One cover is needed this year for the upper half of a round indoor robot, standing on six chassis posts 39 mm above the floor, inside a rim 332 mm across. From the floor point under the axle's middle (x left, y rearward), 2.9 mm screws rise through the posts at (±106, 104), (±155, 8) and (±83, -23); a frame weighing 35 N stands on top at 78 mm, on M3 screws at (±111.5, 10) and (±111.5, 84); a bay stays open across x ±92 behind y -3, and the chassis walls at its front and sides rise to 75.6 mm, where they touch the cover's ceiling; and three keys show at y -19, x -40, 0 and 40, each with a lamp 14 mm to its right, on a board 67 mm up with screws at (±21, -13). The front bumper's rear edge runs through (170, -10), (70, -38) and (0, -90), moves back 4 mm straight, or 2.2 mm with a swing of 0.8 degrees, while an upright serial socket sits at (-136, 77, 66) and an outward-facing charging socket at (141, 82, 54).

A single cover with this many seats is a print, not a moulding. I use PETG with a 2.4 mm wall, printed upright with the supports inside, then sanded and painted. It lies at 45 degrees on the bed to fit.

The six screw bosses, 8 mm across, run from the chassis posts to the ceiling. They work as columns that take the frame's 35 N down to the chassis, together with the bay's side walls, which touch the ceiling 17 mm inward of the frame's screws. The frame's own screws will be undone more often, so they get metal inserts in 4 mm holes, 7 mm deep.

The visible front edge lies 5 mm behind the bumper, which leaves 1 mm when the bumper is pushed straight in, and just under 0.5 mm at its outer corner when it swings (2.2 mm of stroke and 2.3 mm of swing). A lip continues 4 mm under the bumper to close that gap from view, with another 1.4 mm of room at the sides for the swing. A shallow dish ahead of the keys gives a finger room. Both sockets get local bosses, since the curved wall gives them no flat seat.

The part in FreeCAD (millimetres):

```python
"""Top shell."""

import math
import FreeCAD as App
import Part
from FreeCAD import Vector

BODY_R = 166
BODY_TOP_R = 164.5
SHOULDER = 7
SEAM = 39  # between grey chassis and white shell
TOP = 78
WALL = 2.4
CEILING = TOP - WALL
SLIP = 0.3
BED_TURN = 45  # large pieces lie corner to corner on the printer's bed
NOSE_TOP = 42
BAY_X, BAY_Y = 92, -3
BUMPER_R, BUMPER_LOW = 167.5, 12
BUMPER_CORNER, BUMPER_CROWN = (164.3, 72.5), (110, 79)  # radius and height of shoulder and crown
BUMPER_SHOULDER = 11
BUMPER_DOME = 300
BUMPER_EDGE = (170, -10), (70, -38), (0, -90)  # its rear edge: side, inner end, nose of the grip
BUMPER_TRAVEL = 4
SCOOP_R, SCOOP_CENTRE, SCOOP_Y, SCOOP_SLOPE = 65, -17, -31, 7  # finger recess ahead of the buttons
BUTTON_Y, BUTTON_XS, LAMP_OFFSET = -19, (-40, 0, 40), -14
BUTTON_W = 16
BUTTON_D = 9
SERIAL_AT, SERIAL_Z = (-136, 77), 66
JACK_TURN, JACK_Z = 120, 54  # charging socket
MOUNTS = ((111.5, 10), (111.5, 84))  # bosses for the frame
PILOT, PILOT_SMALL = 2.5, 1.9  # for 2.9 and 2.2 thread-forming screws
REAR_POSTS, FRONT_POSTS = ((106, 104), (155, 8)), ((83, -23),)  # screws of the top shell
PCB = 1.6
BUTTON_BOARD_Z = 67
BUTTON_HOLES = ((-21, 6), (21, 6))
SIDES = (1, -1)  # left, right


def mirrored(spots):
    """Each spot and its twin on the robot's other side."""
    return [(side * spot[0], *spot[1:]) for side in SIDES for spot in spots]


def polar(r, turn):
    """The place at radius r, turn degrees from the nose toward the left."""
    return r * math.sin(math.radians(turn)), -r * math.cos(math.radians(turn))


def rounds(spots, d, start, end):
    """Upright bosses or holes; each spot gives x and y."""
    return [Part.makeCylinder(d / 2, end - start, Vector(x, y, start)) for x, y in spots]


def band(a, b, r, z, height):
    """The upright block that a band encloses round two circles of radius r."""
    a, b = Vector(*a, z), Vector(*b, z)
    along = (b - a).normalize() * r
    out = Vector(along.y, -along.x, 0)
    wire = Part.Wire([
        Part.LineSegment(a + out, b + out).toShape(),
        Part.Arc(b + out, b + along, b - out).toShape(),
        Part.LineSegment(b - out, a - out).toShape(),
        Part.Arc(a - out, a - along, a + out).toShape(),
    ])
    return Part.Face(wire).extrude(Vector(0, 0, height))


def revolved(*corners):
    """A profile turned round the axis, from corners (radius, height, rounding); its seam lies in the open bay."""
    points = [Vector(0, r, z) for r, z, _ in corners]
    touches = []
    for i, (point, corner) in enumerate(zip(points, corners)):
        rounding = corner[2]
        if not rounding:
            touches.append((point, None, point))
            continue
        back = (points[i - 1] - point).normalize()
        ahead = (points[(i + 1) % len(points)] - point).normalize()
        half = back.getAngle(ahead) / 2
        reach = rounding / math.tan(half)
        middle = point + (back + ahead).normalize() * (rounding / math.sin(half) - rounding)
        touches.append((point + back * reach, middle, point + ahead * reach))
    edges = []
    for (start, middle, end), following in zip(touches, touches[1:] + touches[:1]):
        if middle is not None:
            edges.append(Part.Arc(start, middle, end).toShape())
        edges.append(Part.LineSegment(end, following[0]).toShape())
    return Part.Face(Part.Wire(edges)).revolve(Vector(0, 0, 0), Vector(0, 0, 1), 360)


def on_the_bed(part):
    return part.rotated(Vector(0, 0, 0), Vector(0, 0, 1), BED_TURN)


def body_skin(inset, low):
    """The drum that the shell is cut from."""
    waist = [(BODY_R - inset, SEAM, 0)] if low < SEAM else []
    return revolved(
        (0, low, 0),
        (BODY_R - inset, low, 0),
        *waist,
        (BODY_TOP_R - inset, TOP - inset, SHOULDER - inset),
        (0, TOP - inset, 0),
    )


def bumper_skin(inset, low, slimmer=0):
    """The dome that the bumper, and the shell's lip under it, are cut from."""
    corner = (BUMPER_CORNER[0] - inset - slimmer, BUMPER_CORNER[1] - 0.9 * inset)
    crown = (BUMPER_CROWN[0], BUMPER_CROWN[1] - inset)
    dome = revolved(
        (0, BUMPER_LOW, 0),
        (BUMPER_R - inset - slimmer, BUMPER_LOW, 0),
        (*corner, BUMPER_SHOULDER - inset),
        (*crown, BUMPER_DOME),
        (0, crown[1], 0),
    )
    if low > BUMPER_LOW:
        dome = dome.cut(Part.makeCylinder(2 * BODY_R, low))
    return dome


def behind_bumper(shift, slimmer=0):
    """All that lies behind the bumper's rear edge when this is moved back by shift."""
    side, inner, nose = [Vector(max(x - slimmer, 0), y + shift, 0) for x, y in BUMPER_EDGE]
    other_inner = Vector(-inner.x, inner.y, 0)
    outline = Part.makePolygon([
        inner,
        side,
        Vector(side.x, 2 * BODY_R, 0),
        Vector(-side.x, 2 * BODY_R, 0),
        Vector(-side.x, side.y, 0),
        other_inner,
    ])
    grip = Part.Arc(other_inner, nose, inner).toShape()
    room = Part.Face(Part.Wire(outline.Edges + [grip])).extrude(Vector(0, 0, 2 * TOP))
    return room.makeFillet(14, [e for e in room.Edges if abs(abs(e.CenterOfMass.x) - inner.x) < 0.1])


def scoop(grow):
    """The finger recess: a round dish that deepens toward the nose."""
    dish = Part.makeCylinder(SCOOP_R + grow, TOP + 2 - SEAM, Vector(0, SCOOP_CENTRE, SEAM))
    above = Part.makeBox(400, 400, 100, Vector(-200, -200, 0))
    slope = App.Placement(Vector(0, SCOOP_Y, TOP - grow), App.Rotation(Vector(1, 0, 0), SCOOP_SLOPE))
    return dish.common(above.transformed(slope.toMatrix()))


posts, step = mirrored(REAR_POSTS + FRONT_POSTS), BUMPER_TRAVEL + 1
mounts = mirrored(MOUNTS)
lip, swing_room = WALL + 1.3, 1.4  # it runs under the bumper
board_bosses = [(x, BUTTON_Y + y) for x, y in BUTTON_HOLES]

shell = body_skin(0, SEAM).common(behind_bumper(step, swing_room))
shell = shell.fuse(
    bumper_skin(lip, NOSE_TOP + 1, swing_room).common(behind_bumper(-4)).cut(behind_bumper(step + WALL, swing_room))
).removeSplitter()
shell = shell.cut(body_skin(WALL, SEAM - 1).common(behind_bumper(step + WALL, swing_room)).cut(scoop(WALL)))
shell = shell.cut(
    bumper_skin(lip + WALL, BUMPER_LOW, swing_room).cut(behind_bumper(step + WALL + 1, swing_room)).cut(scoop(WALL))
)
shell = shell.cut(scoop(0))
shell = shell.cut(Part.makeBox(2 * BAY_X, BODY_R + 1 - BAY_Y, TOP - SEAM, Vector(-BAY_X, BAY_Y, SEAM)))

# screw bosses, and the bosses of the frame's inserts
shell = shell.fuse(rounds(posts, 8, SEAM, CEILING + 1)).removeSplitter()
shell = shell.cut(rounds(posts, PILOT, SEAM, SEAM + 9))
shell = shell.fuse(rounds(mounts, 9, TOP - 9, CEILING + 1)).removeSplitter()
shell = shell.cut(rounds(mounts, 4, TOP - 7, TOP))

# buttons and lamps
reach = (BUTTON_W - BUTTON_D) / 2
for x in BUTTON_XS:
    shell = shell.cut(band((x - reach, BUTTON_Y), (x + reach, BUTTON_Y), BUTTON_D / 2 + SLIP, CEILING, WALL))
    shell = shell.cut(Part.makeCylinder(1.7, WALL, Vector(x + LAMP_OFFSET, BUTTON_Y, CEILING)))
shell = shell.fuse(rounds(board_bosses, 6, BUTTON_BOARD_Z + PCB, CEILING + 1)).removeSplitter()
shell = shell.cut(rounds(board_bosses, PILOT_SMALL, BUTTON_BOARD_Z + PCB, CEILING))

# notch of the serial socket in the right rim
serial_out = (1.2 * SERIAL_AT[0], 1.2 * SERIAL_AT[1])
surround = band(SERIAL_AT, serial_out, 8.5 + WALL, SERIAL_Z - WALL, TOP)
shell = shell.fuse(surround.common(body_skin(1, SEAM))).removeSplitter()
shell = shell.cut(band(SERIAL_AT, serial_out, 8.5, SERIAL_Z, TOP))
shell = shell.cut(rounds([SERIAL_AT], 11.2, SERIAL_Z - WALL, SERIAL_Z))

# seat of the charging socket
jack = Vector(*polar(BODY_R - 2.6, JACK_TURN), JACK_Z)
outward = Vector(*polar(1, JACK_TURN), 0)
shell = shell.fuse(Part.makeCylinder(8, 3, jack - outward * 3, outward)).removeSplitter()
shell = shell.cut(Part.makeCylinder(4.1, 3, jack - outward * 3, outward))
shell = shell.cut(Part.makeCylinder(5.6, 5, jack, outward))

result = on_the_bed(shell.removeSplitter())
Part.show(result)
```
